- Throws coolant mist and chips off a motor shaft before they reach the front bearing.
- Shaft: a seat 50.025 mm in diameter and 3.5 mm long, ending at a 52 mm shoulder.
- It turns in a recess of the fixed end shield, 72 mm across and 4 mm deep from the flange face. The recess floor begins at a 52.8 mm shaft hole.
- Nothing may stand out of the flange face.
- Up to 10,000 rpm in both directions, with no other fixing than its seat.
- Fitters must draw it off from the front to reach the bearing.
- 400 a year.

A plain disc that fills its recess does the work: 71 mm across leaves 0.5 mm all round, and its rim runs at 37 m/s at top speed. At 3.5 mm thick it ends flush with the flange face and stays 0.5 mm off the recess floor.

The bore is 50 mm, so it shrinks on with 0.025 mm of interference. That holds it both ways round without a screw that could upset the balance, yet still lets it come off.

Once seated, its edge can't be gripped. Two opposite M4 holes on radius 30.5 solve this: screws driven through them press on the recess floor and lift the disc evenly.

Free-cutting steel suits a small turned and tapped part. It is parted from tube, its bore is ground for the fit, and it is blackened against rust.

CAD program (CadQuery, mm):

```python
"""Flinger."""

from math import cos, radians, sin
import cadquery as cq

FLINGER = 71
FLINGER_SEAT = 50
FLINGER_L = 3.5
PULL_THREAD, PULL_R = 4, 30.5  # two tapped holes by which the flinger is drawn off


def polar(r, angle):
    return r * cos(radians(angle)), r * sin(radians(angle))


def circle_of(r, count, start=0):
    return [polar(r, start + k * 360 / count) for k in range(count)]


def bored(d, z0, z1, lead=0.5):
    """A bore's outline from z1 down to z0, with a lead-in at both mouths."""
    return [(d / 2 + lead, z1), (d / 2, z1 - lead), (d / 2, z0 + lead), (d / 2 + lead, z0)]


def steps(*runs):
    """A turned outline from runs of (diameter, from, to, chamfer at from, chamfer at to)."""
    points = []
    for d, z0, z1, c0, c1 in runs:
        points += [(d / 2 - c0, z0), (d / 2, z0 + c0)] if c0 else [(d / 2, z0)]
        points += [(d / 2, z1 - c1), (d / 2 - c1, z1)] if c1 else [(d / 2, z1)]
    return points


FLINGER_OUTSIDE = steps((FLINGER, 0, FLINGER_L, 0.5, 0))
FLINGER_BORE = bored(FLINGER_SEAT, 0, FLINGER_L)
PULL_HOLES = circle_of(PULL_R, 2)

flinger = (
    cq.Workplane("XZ")
    .polyline(FLINGER_OUTSIDE + FLINGER_BORE)
    .close()
    .revolve(360, (0, 0, 0), (0, 1, 0))
    .faces(">Z")
    .workplane(origin=(0, 0, 0))
    .pushPoints(PULL_HOLES)
    .hole(PULL_THREAD)
)

result = flinger
```
